A step motor's wound core needs a body that holds it and lines up the two end castings, which carry the rotor's bearings. Positions run from the body's front end.
- Core: laminated steel, 82.98 mm across and 91 mm long, its front face at 7.3 mm. It goes in from the rear and must neither turn (2.8 N m) nor slide.
- Front casting: spigot 81.98 mm across and 3 mm long. Rear casting: spigot 82.98 mm across and 3 mm long. Their shoulders stand 105.6 mm apart and bear on the body's ends out to 85.4 mm across.
- Four long screws clamp the castings together, with up to 4 kN each.
- The rotor runs with an air gap of 0.1 mm, so spigots and core must share one axis.
- Mounting bolts limit the outside to 89 mm.
- Up to 100 °C, indoors, with drips.
- 5,000 a year.

Everything here hangs on one axis, so the part is turned from tube, with both registers and the core's seat bored in one chucking.

It is mild steel, which expands like the core. An aluminium body would grow 83 x 11e-6 x 80 = 0.07 mm more than the core when hot and strain the bond. The core sits in an 83 mm bore with 0.02 mm of play, filled with epoxy.

The front bore is 82 mm. The step between the two stops the core at 7.3 mm, and a relief 0.2 mm deep in that corner lets it seat squarely. Lead-ins of 0.4 mm at both mouths guide the spigots.

The outside is 86 mm, which leaves a 1.5 mm wall. The screws' 16 kN press hardest on the rear end, where the chamfers leave 213 mm²: 75 MPa, well below the steel's yield of 235 MPa. Paint covers the outside and the fits stay bare.

The part in CadQuery (millimetres):

```python
"""Shell. z runs along the axis toward the rear; the body's front end lies at z = 12.4, so the core's front face is at 19.7."""

import cadquery as cq

BODY_D = 86
FRONT_SEAM = 12.4
REAR_SEAM = 118
SEAM_CHAMFER = 0.3
LEAD_IN = 0.4  # chamfer at seats and spigots
SHEET_T = 0.5  # laminations
STACKS, SEGMENT_SHEETS = 3, 26  # the rotor's: each stack is a magnet between two segments, and the core is as long as all three with their spacers
MAGNET_T = 3
SPACER_T = 2
SEGMENT_L = SEGMENT_SHEETS * SHEET_T
STACK_PITCH = 2 * SEGMENT_L + MAGNET_T + SPACER_T
CORE_L = STACKS * STACK_PITCH - SPACER_T
CORE_FRONT = (FRONT_SEAM + REAR_SEAM - CORE_L) / 2
SHELL_BORE, SHELL_LAND, SHELL_RELIEF = 83, 82, 2  # the step between them stops the core


SHELL_INSIDE = [(SHELL_BORE / 2 + LEAD_IN, REAR_SEAM), (SHELL_BORE / 2, REAR_SEAM - LEAD_IN),
                (SHELL_BORE / 2, CORE_FRONT + SHELL_RELIEF), (SHELL_BORE / 2 + 0.2, CORE_FRONT + SHELL_RELIEF / 2), (SHELL_BORE / 2 + 0.2, CORE_FRONT),  # relief at the core's stop
                (SHELL_LAND / 2, CORE_FRONT), (SHELL_LAND / 2, FRONT_SEAM + LEAD_IN), (SHELL_LAND / 2 + LEAD_IN, FRONT_SEAM)]

shell = (
    cq.Workplane("XZ")
    .polyline([*SHELL_INSIDE, (BODY_D / 2, FRONT_SEAM), (BODY_D / 2, REAR_SEAM)])
    .close()
    .revolve(360, (0, 0, 0), (0, 1, 0))
    .edges("%CIRCLE")
    .edges(cq.selectors.RadiusNthSelector(-1))
    .chamfer(SEAM_CHAMFER)
)

result = shell
```
